- Rows of these gears carry the drive along the thin arms of a hand mobiliser. One design serves every place.
- Each turns on a fixed 3 mm pin, through a plain bush 4.5 mm outside and 3 mm long.
- Pins in a row stand 10 mm apart, with equal gears meshing between them. End gears are hardened steel with 18, 20, 40 or 72 teeth. All are module 0.5, 20° pressure angle.
- The gear lies between two flat walls 3.5 mm apart, in a round pocket of 11.6 mm.
- Load at work: 160 N at each of two opposite meshes, so 320 N on the pin, in both directions, at about 8 rpm in grease. Rarely, against an end stop: 415 N a mesh.
- Gears are dropped into mesh one after another from the open side.
- 3,200 are needed a year.

Equal gears on 10 mm centres at module 0.5 have 20 teeth. Over the tips they measure 11 mm, which leaves 0.3 mm all round in the pocket. A width of 3.2 mm leaves 0.15 mm at each wall.

The teeth decide the material: 160 / (3.2 × 0.5 × 0.32) = 313 MPa, bending both ways in every turn, and 810 MPa at the stop. Hardened 42CrMo4 carries both. The blank is turned and the teeth are hobbed before hardening.

The bore is ground to 4.5 mm H7 after the quench, because the bush needs a true seat. Between bore and tooth roots 2.1 mm of steel remains. There is no hub, so the full height between the walls goes to the teeth.

The tips are chamfered by 0.3 mm on one face, so that each gear slides into mesh with the one before it.

The model, in build123d:

```python
"""Idler."""

import math
from functools import cache
from build123d import *

LEAD_IN = 0.3
MODULE, BACKLASH, PRESSURE_ANGLE = 0.5, 0.02, 20  # backlash off each gear; the teeth run in PTFE grease, NLGI 2
IDLER_TEETH = 20
GEAR_W = 3.2
IDLER_BUSH_D = 4.5


def polar(r, angle):
    return Vector(r * math.cos(math.radians(angle)), r * math.sin(math.radians(angle)))


UP = (Align.CENTER, Align.CENTER, Align.MIN)


@cache
def teeth_outline(teeth, backlash=BACKLASH):
    """Involute spur gear with a tooth on +x."""
    pitch, alpha = MODULE * teeth / 2, math.radians(PRESSURE_ANGLE)
    base, tip, root = pitch * math.cos(alpha), pitch + MODULE, pitch - 1.25 * MODULE
    foot = max(base, root)

    def half(r):
        roll = math.acos(min(base / r, 1))
        return math.degrees((math.pi * MODULE / 2 - backlash) / (2 * pitch) + math.tan(alpha) - alpha - math.tan(roll) + roll)

    with BuildSketch() as outline:
        with BuildLine():
            for k in range(teeth):
                a = 360 * k / teeth
                for way in (-1, 1):
                    ThreePointArc(*[polar(r, a + way * half(r)) for r in (foot, pitch, tip)])
                    if foot > root:
                        Line(polar(root, a + way * half(foot)), polar(foot, a + way * half(foot)))
                ThreePointArc(polar(tip, a - half(tip)), polar(tip, a), polar(tip, a + half(tip)))
                Line(polar(root, a + half(foot)), polar(root, a + 360 / teeth - half(foot)))
        make_face()
    return outline.sketch


def tip_r(teeth):
    return MODULE * (teeth + 2) / 2


with BuildPart() as gear:
    Cylinder(tip_r(IDLER_TEETH) + 0.1, GEAR_W, align=UP)
    chamfer(gear.edges().group_by(Axis.Z)[-1], LEAD_IN + 0.1)  # the teeth slide into mesh
    extrude(teeth_outline(IDLER_TEETH), GEAR_W, dir=(0, 0, 1), mode=Mode.INTERSECT)
    Hole(IDLER_BUSH_D / 2)  # ground, H7

result = gear.part
```
